- Front half of a toy puppy's head, 100,000 a year. It carries eyes, muzzle, jaw and a gear case.
- Datum: X rearward from the seam, Y from the middle, Z up along the neck from the collar's base.
- Rear shell: screw seats at Y ±16.5, Z 70.6 and Y ±24, Z 22.8.
- Neck post: 14 mm, with grooved flats 11.8 mm apart, Z 5 to 8.5; its top is at Z 13.2.
- Collar: a ring on the post, 22.6 mm across its flat top at Z 5.15; the head rides on it.
- Ears: 11 × 6.4 mm oval roots in the seam at Y ±29.7, Z 68.3, with flanges 3 mm inside.
- Lids: sweep 19.3 mm radius about X −13.3, Y ±14.8, Z 48.7.
- Gear case lugs: Y ±15.2, Z 25.6, X −7; Y −2, Z 58, X −12. Two forks on the case, between the jaw's arms, hold the jaw's pin from behind.
- Muzzle: screws at Y ±14, Z 32.5.
- All screws: 2.3 × 8 mm, thread-forming.
- Jaw: 2 mm pin, 24 mm long, at X −22, Z 19; arms at Y ±7.9 swing 14°, to stops on the muzzle.
- Microphone block: 8 × 8 × 4.6 mm, under the crown at the seam.
- Loads: 70 N on muzzle, jaw or ear.

Keeping the face free of seams means one ABS shell, drawn forward, with 1.6 mm walls. All posts, ribs and seats inside therefore run fore and aft.

The lids need room to 19.3 mm, so two balls of 19.6 mm radius are hollowed out behind shallow dishes. The eye openings are 25.8 mm across and cut along the draw, so their edges keep a land.

The jaw's pin rests in two ribs on the chin, which hold it from below and in front, where a forward pull on the jaw presses it. A pull down on the open jaw levers its arms against the muzzle's stops, and so also drives the pin rearward with about 80 N (70 N × 22 mm / 19 mm). The ribs are open there, and only the gear case's forks hold it. Slots let the jaw's arms pass, and they weaken the wall round the muzzle's screws, so ribs run beside each slot and out to the cheek.

The rim is thickened where it traps the ears' flanges. A half-round lip enters the neck's grooves, and three ribs near the post's top steady the head. The screw bosses stand 1 mm past the seam and so centre the rear shell. A slit in the crown admits sound.

The part in CadQuery (millimetres):

```python
"""Face shell."""

import math
import cadquery as cq

WALL = 1.6  # all shells
LID_AXIS, JAW_AXIS = (-13.3, 48.7), (-22, 19)  # in the head: rearward of its seam, and above the collar's base
HEAD = [(h, -w, w, -face, back, 2, full) for h, w, face, back, full in (
    (6.4, 2.5, 2.5, 2, 2), (6.6, 9, 13, 6, 2.2), (7.5, 16, 21, 10, 2.5), (10, 25, 27, 16, 2.9), (14, 33, 31.5, 22.5, 3.1), (22, 40, 35, 30.5, 3.1),
    (31, 41.5, 36.5, 35, 2.9), (42, 40.7, 37, 36, 3), (52, 38.3, 35.7, 34.6, 3.1), (62, 34, 31.2, 31, 2.9), (70, 28.5, 25, 25.5, 2.5),
    (76, 21.5, 17.7, 19, 2.2), (80, 13, 10.3, 11.5, 2), (81.6, 6.5, 5, 5.5, 2), (82, 2, 1.6, 1.7, 2))]
JAW_SIDE = [(-55, 18.2), (-42, 18.2), (-32.4, 22), (-30, 12.6), (-30.3, 10)]  # lip and rear edge, seen from the side
MOUTH = [(-60, 23.3), (-30.6, 22.9), (-27, 9), (-27, 0), (-60, 0)]  # the opening in the face, seen from the side
EAR_AT, EAR_RISE = (0, -29.7, 68.3), 35  # root on the seam, slope of the skull there
EAR_STUB = (5.5, 3.2)
EAR_WALL = 3
EYE_Y, EYE_WAY = 14.8, cq.Vector(-0.68, -0.64, 0.36).normalized()  # middle of a ball, and the way the left dish faces
DISH_R, EYE_SUNK, EYE_OPENING = 250, 15.1, 12.9
EYE_ROOM = 19.6
COLLAR_TOP = 11.3
PILOT = 1.8
CLEAR = 2.5
BOSS = 4.6
HEAD_SCREWS = [(way * y, h) for y, h in ((16.5, 70.6), (24, 22.8)) for way in (-1, 1)]
HEAD_SEAT = 2.5
MIC_AT, BOOT, BOOT_H = (-0.4, 75.2), 8, 4.6
MIC_SLIT = (0.8, 3)  # the seam on the crown is eased this wide and long to let sound in
MUZZLE_SCREWS, MUZZLE_SEAT = [(way * 14, 32.5) for way in (-1, 1)], -34
SHAFT = 2
NECK_D = 14
NECK_FLATS = 11.8
NECK_FLOOR = 5.2
NECK_GROOVE = 8.5
NECK_STAY = 12.6  # the ribs that steady the head on the post end 0.2 above this
CAM_ARM = 13
CAM_SHORT = 4.2
CAM_AXIS = (LID_AXIS[0], LID_AXIS[1] - CAM_ARM)
FACE_LUGS = [((-15.2, 25.6), -7), ((15.2, 25.6), -7), ((-2, 58), -12)]  # place, and the face that bears on the boss
JAW_ARM_Y = 7.9
JAW_SWING = 14
JAW_PIN_L = 24
JAW_TOP, JAW_LIFT = 41, 1.4  # top of its arms; it goes in lifted over the lips of the pin's seats
SKULL = cq.Plane(origin=(0, 0, 0), xDir=(0, 0, 1), normal=(1, 0, 0))  # rows rise in Z, the draw is along X


def section(x, y0, y1, z0, z1, above, below, mid, slope, side):
    """The outline across X at x. Both halves lean in from mid by slope, the draft; side keeps one of them."""
    y, half, edges = (y0 + y1) / 2, (y1 - y0) / 2, []
    for way, high, power in ((1, z1 - mid, above), (-1, z0 - mid, below)):
        if side == -way:
            edges.append(cq.Edge.makeLine(cq.Vector(x, y0, mid), cq.Vector(x, y1, mid)))
            continue
        lean = min(slope * abs(high), 0.6 * half)
        turns = [k * math.pi / 200 for k in range(201)]
        rise = [abs(math.sin(t)) ** (2 / power) if 0 < k < 200 else 0 for k, t in enumerate(turns)]
        fine = [(y + (half - lean * r) * math.copysign(abs(math.cos(t)) ** (2 / power), math.cos(t)), mid + high * r) for t, r in zip(turns, rise)]
        run = [0]
        for a, b in zip(fine, fine[1:]):
            run.append(run[-1] + math.dist(a, b))
        spots = [(sum(r <= s for r in run) - 1, s) for s in [run[-1] * k / 12 for k in range(1, 12)]]
        points = [fine[0], *([a + (b - a) * (s - run[i]) / (run[i + 1] - run[i]) for a, b in zip(fine[i], fine[i + 1])] for i, s in spots), fine[-1]]
        ways = [cq.Vector(0, -lean, end * high).normalized() * (run[-1] / 12) for end in (1, -1)]
        edges.append(cq.Edge.makeSpline([cq.Vector(x, *p) for p in points], tangents=ways, parameters=list(range(13)), scale=False))
    return cq.Wire.assembleEdges(edges)


def even(rows, count, sizes=4):
    """Rows at even steps, on curves that pass through the given ones and never overshoot them."""
    steps = [math.hypot(b[0] - a[0], max(abs(v - u) for u, v in zip(a[1:1 + sizes], b[1:1 + sizes]))) for a, b in zip(rows, rows[1:])]
    rates = [[(v - u) / h for u, v in zip(a, b)] for a, b, h in zip(rows, rows[1:], steps)]
    slopes = [rates[0], *([2 * p * q / (p + q) if p * q > 0 else 0 for p, q in zip(a, b)] for a, b in zip(rates, rates[1:])), rates[-1]]
    out = []
    for i in range(count):
        s, k = i * sum(steps) / (count - 1), 0
        while k < len(steps) - 1 and s > steps[k]:
            s, k = s - steps[k], k + 1
        t, h = s / steps[k], steps[k]
        out.append([(1 + 2 * t) * (1 - t) ** 2 * a + t * (1 - t) ** 2 * h * p + t * t * (3 - 2 * t) * b + t * t * (t - 1) * h * q
                    for a, b, p, q in zip(rows[k], rows[k + 1], slopes[k], slopes[k + 1])])
    return out


def laid(rows, wall=0, count=20):
    """The rows of the outside, or of what lies a wall's thickness inside it."""
    if wall:
        fine, inner = even(rows, 400), []
        first, last = fine[0][0], fine[-1][0]
        for r in fine[::7]:
            x = first + wall + (r[0] - first) * (1 - 2 * wall / (last - first))
            near = [(q, math.sqrt(max(wall ** 2 - (q[0] - x) ** 2, 0))) for q in fine if abs(q[0] - x) <= wall + 1e-9]
            here = min(fine, key=lambda q: abs(q[0] - x))
            y0, z0 = (max(q[i] + d for q, d in near) for i in (1, 3))
            y1, z1 = (min(q[i] - d for q, d in near) for i in (2, 4))
            if min(y1 - y0, 2 * z1, -2 * z0) > 1:
                inner.append((x, y0, y1, z0, z1, *here[5:]))
        rows = inner
    return even(rows, count)


def skull(wall=0, side=0, draft=1.5):
    """A smooth solid through the head's rows. With wall: the room inside it. side 1 or -1: what lies above or below the widest line."""
    rows = laid(HEAD, wall, 24)
    mid = -0.4 * side if wall else 0
    near = [(rows[max(k - 1, 0)], rows[min(k + 1, len(rows) - 1)]) for k in range(len(rows))]
    steep = [min(math.hypot(1, max(abs(b[1] - a[1]), abs(b[2] - a[2])) / (b[0] - a[0])), 4) for a, b in near]
    wires = [section(*r, mid, math.tan(math.radians(draft)) * s, side) for r, s in zip(rows, steep)]
    return cq.Solid.makeLoft([w.moved(cq.Location(SKULL)) for w in wires])


def spot(axis, p, level):
    """The point at p across an axis, and at level along it."""
    return cq.Vector(*{"x": (level, *p), "y": (p[0], level, p[1]), "z": (*p, level)}[axis])


def peg(axis, p, start, end, d, draft=0.6):
    """A round post or hole along an axis: d across at start, and wider by its draft toward end."""
    base = spot(axis, p, start)
    way = spot(axis, p, end) - base
    if not draft:
        return cq.Solid.makeCylinder(d / 2, way.Length, base, way)
    return cq.Solid.makeCone(d / 2, d / 2 + way.Length * math.tan(math.radians(draft)), way.Length, base, way)


def pilot(axis, p, floor, mouth):
    """The drafted hole for a thread-forming screw."""
    return peg(axis, p, floor, mouth, PILOT + 0.1 - 0.02 * abs(mouth - floor), 0.57)


def slab(axis, corners, start, end, draft=0.0):
    """A polygon drawn along an axis: true to size at start. A rectangle may be narrower by its draft toward end."""
    inset, count = abs(end - start) * math.tan(math.radians(draft)), len(corners)
    base, tip = [spot(axis, p, start) for p in corners], []
    for k, p in enumerate(corners):
        beside = (corners[k - 1], corners[(k + 1) % count])
        tip.append(spot(axis, [p[i] + sum((q[i] - p[i]) * inset / math.dist(p, q) for q in beside) for i in (0, 1)], end))
    sides = [[base[k - 1], base[k], tip[k], tip[k - 1]] for k in range(count)]
    faces = [cq.Face.makeFromWires(cq.Wire.makePolygon(points, close=True)) for points in (base, tip, *sides)]
    return cq.Solid.makeSolid(cq.Shell.makeShell(faces))


def box(a0, a1, b0, b1):
    return [(a0, b0), (a1, b0), (a1, b1), (a0, b1)]


def polar(p, r, degrees):
    return (p[0] + r * math.cos(math.radians(degrees)), p[1] + r * math.sin(math.radians(degrees)))


def clipped(shapes, by):
    """What lies of each shape inside another."""
    return [s for shape in shapes for s in shape.intersect(by).Solids()]


def dish(way, wall=0):
    """The ball that scoops the dish round an eye; way is -1 on the left."""
    at, out = (cq.Vector(v.x, -way * v.y, v.z) for v in (EYE_AT, EYE_WAY))
    place = cq.Plane(origin=at + out * DISH_R, xDir=out, normal=out.cross(cq.Vector(0, 0, 1)))
    return cq.Solid.makeSphere(DISH_R + wall, cq.Vector(0, 0, 0), cq.Vector(0, 0, 1), -90, 90, 360).moved(cq.Location(place))


EYE_AT = spot("y", LID_AXIS, -EYE_Y) + EYE_WAY * EYE_SUNK  # middle of the left dish
JAW_HEEL = [JAW_SIDE[3], (CAM_AXIS[0] - CAM_SHORT + 0.18, 16)]  # underside of the jaw's arms


def neck_rim():
    """The round foot of the head, which rides on the collar."""
    profile = [(0, NECK_FLOOR - 0.15), (COLLAR_TOP, NECK_FLOOR + 0.15), (COLLAR_TOP + 1.6, NECK_GROOVE - 0.5), (0, NECK_GROOVE - 0.3)]
    foot = cq.Workplane("XZ").polyline(profile).close().revolve(360, (0, 0, 0), (0, 1, 0))
    return foot.intersect(cq.Workplane("XY", origin=(-10, 0, 10)).box(20, 40, 20)).val()


def ear_pads():
    """Flat seats for the ears' flanges, which thicken the rim of the shell."""
    root = EAR_AT[1:]
    corners = [polar(polar(root, depth, -EAR_RISE), along, 90 - EAR_RISE) for depth, along in ((EAR_WALL + 0.1, -16), (EAR_WALL + 0.1, 16), (-1, 16), (-1, -16))]
    pad = slab("x", corners, -14, -0.02, 0.5)
    return [pad, pad.mirror("XZ")]


def head_notches():
    """Cuts in the rim of the shell: the neck with its flats, and the ears' stubs."""
    half, deep = NECK_FLATS / 2 + 0.05, -(NECK_D / 2 + 0.1)
    flats = slab("z", [(1, -half - 0.08), (deep, -half), (deep, half), (1, half + 0.08)], 2, NECK_GROOVE + 0.1)
    neck = flats.intersect(peg("z", (0, 0), 2, NECK_GROOVE + 0.1, NECK_D + 0.1, 0))
    neck = neck.fuse(peg("z", (0, 0), NECK_GROOVE - 0.1, NECK_STAY + 1, NECK_D - 0.05, 0))
    rise = math.radians(EAR_RISE)
    root = cq.Plane(origin=EAR_AT, xDir=(1, 0, 0), normal=(0, -math.cos(rise), math.sin(rise)))
    ear = cq.Workplane(root).workplane(offset=-4).ellipse(*(r + 0.05 for r in EAR_STUB)).extrude(6).val()
    return [neck, ear, ear.mirror("XZ")]


def eye_room(way):
    """Room for a lid: a ball, carried on rearward for the mould's core."""
    place = cq.Plane(origin=(LID_AXIS[0], way * EYE_Y, LID_AXIS[1]), xDir=(1, 0, 0), normal=(0, 0, -way))
    return (
        cq.Workplane(place)
        .moveTo(-EYE_ROOM, 0)
        .threePointArc((-EYE_ROOM * math.sqrt(0.5), EYE_ROOM * math.sqrt(0.5)), (0, EYE_ROOM))
        .lineTo(14, EYE_ROOM + 0.15)
        .lineTo(14, 0)
        .close()
        .revolve(360, (0, 0, 0), (1, 0, 0))
        .val()
    )


def eye_opening(way):
    """The opening in the dish, cut along the draw so that its edge keeps a land."""
    at, out = (cq.Vector(v.x, -way * v.y, v.z) for v in (EYE_AT + EYE_WAY * (EYE_OPENING ** 2 / (2 * DISH_R) + 0.02), EYE_WAY))
    place = cq.Plane(origin=at + cq.Vector(6, 0, 0), xDir=cq.Vector(0, 0, -1) + out * out.z, normal=out)
    rim = cq.Workplane(place).circle(EYE_OPENING).val()
    return cq.Solid.extrudeLinear(rim, [], cq.Vector(-12, 0, 0))


def jaw_open(p):
    """Where a point of the jaw lies at the end of its swing."""
    return polar(JAW_AXIS, math.dist(p, JAW_AXIS), math.degrees(math.atan2(p[1] - JAW_AXIS[1], p[0] - JAW_AXIS[0])) + JAW_SWING)


def mouth_cuts():
    """The jaw's opening, and for the jaw's arms two slots behind the muzzle and two notches in the chin."""
    front, rear = ((u, h - 0.35) for u, h in map(jaw_open, JAW_HEEL))
    chin = slab("y", [(-32, front[1] - 0.1), front, rear, (-32, rear[1] + 0.5)], -15, 15)
    return [slab("y", MOUTH, -40, 40), *(slab("x", box(way * JAW_ARM_Y - 1.6, way * JAW_ARM_Y + 1.6, 20, JAW_TOP + JAW_LIFT + 0.5), -42, -31, 0.6) for way in (-1, 1)),
            *(chin.intersect(slab("x", box(way * JAW_ARM_Y - 1.5, way * JAW_ARM_Y + 1.5, 8, 20), -33, -23, 0.6)) for way in (-1, 1))]


def muzzle_ribs(way):
    """They stiffen the face round a screw of the muzzle, along the jaw's slot and out to the cheek."""
    h, edge = MUZZLE_SCREWS[1][1], JAW_ARM_Y + 1.9
    return [slab("x", box(*sorted((way * edge, way * (edge + 1.7))), MOUTH[1][1] + 0.5, 46), -40, -29.5, 0.5),
            slab("x", box(*sorted((way * edge, way * 42)), h - 5.6, h - 3.5), -40, -24, 0.5)]


def jaw_seat(way):
    """A rib on the chin. It carries one end of the jaw's pin from below and in front, and the gear case's fork closes the bearing."""
    (u, h), r = JAW_AXIS, SHAFT / 2 + 0.05
    side = [(-32, 6), (-32, h + JAW_LIFT - 1), (u - r, h + JAW_LIFT - 1.1), (u - r, h), (u, h - r), (u + 1.5, h - r - 0.03), (u + 12, 6)]
    width = slab("x", box(*sorted((way * (JAW_ARM_Y + 1.55), way * JAW_PIN_L / 2)), 0, 30), -32, 0, 0.5)
    return slab("y", side, way * 5, way * 15).intersect(width).cut(peg("y", JAW_AXIS, -15, 15, 2 * r, 0))


def mic_slit():
    wide, long = MIC_SLIT
    return slab("z", [(1, -long / 2 - 0.1), (-wide, -long / 2), (-wide, long / 2), (1, long / 2 + 0.1)], MIC_AT[1] + BOOT_H, 85)


def make_face_shell():
    u, h = MIC_AT
    inside = [*(peg("x", p, HEAD_SEAT - 1.5, -38, BOSS, 0.5) for p in HEAD_SCREWS),
              *(peg("x", p, MUZZLE_SEAT, -38, 5.6) for p in MUZZLE_SCREWS), *(slab("x", box(y - 1.1, y + 1.1, 6, NECK_STAY + 0.2), -30, -4, 0.5) for y in (-4, 0, 4)),
              *muzzle_ribs(-1), *muzzle_ribs(1), jaw_seat(-1), jaw_seat(1), *ear_pads(),
              slab("x", box(-BOOT / 2 - 1.3, BOOT / 2 + 1.3, h - 1.3, 83), -22, u + BOOT / 2 - 1, 0.5).cut(  # shelf for the microphone
                  slab("x", box(-BOOT / 2 - 0.1, BOOT / 2 + 0.1, h - 0.08, 86), u + BOOT / 2, u - BOOT / 2, 0.5), slab("x", box(-BOOT, BOOT, h + 3, 86), u + BOOT / 2, -0.3, 0.5),
                  slab("x", box(-BOOT / 2 + 1, BOOT / 2 - 1, h + 0.2, 86), u - BOOT / 2 + 0.1, -24, 0.5))]
    outside = skull(0, -1).cut(dish(-1), dish(1))
    room = skull(WALL, -1).cut(dish(-1, WALL), dish(1, WALL))
    mid_wall = skull(WALL / 2).cut(dish(-1, WALL / 2), dish(1, WALL / 2))
    shell = outside.cut(room).clean()
    shell = shell.fuse(neck_rim(), *clipped(inside, mid_wall)).clean()
    shell = shell.cut(eye_room(-1), eye_room(1)).clean()
    shell = shell.fuse(*clipped([peg("x", p, seat, -38, BOSS, 0.5) for p, seat in FACE_LUGS], mid_wall)).clean()
    shell = shell.cut(eye_opening(-1), eye_opening(1), *head_notches(), mic_slit()).clean()
    shell = shell.cut(*mouth_cuts()).clean()
    shell = shell.cut(*(pilot("x", p, -18, 1.5) for p in HEAD_SCREWS), *(pilot("x", p, seat - 18, seat + 0.5) for p, seat in FACE_LUGS),
                      *(peg("x", p, -40, -30, CLEAR, 0) for p in MUZZLE_SCREWS)).clean()
    return cq.Workplane(obj=shell)


result = make_face_shell()
```
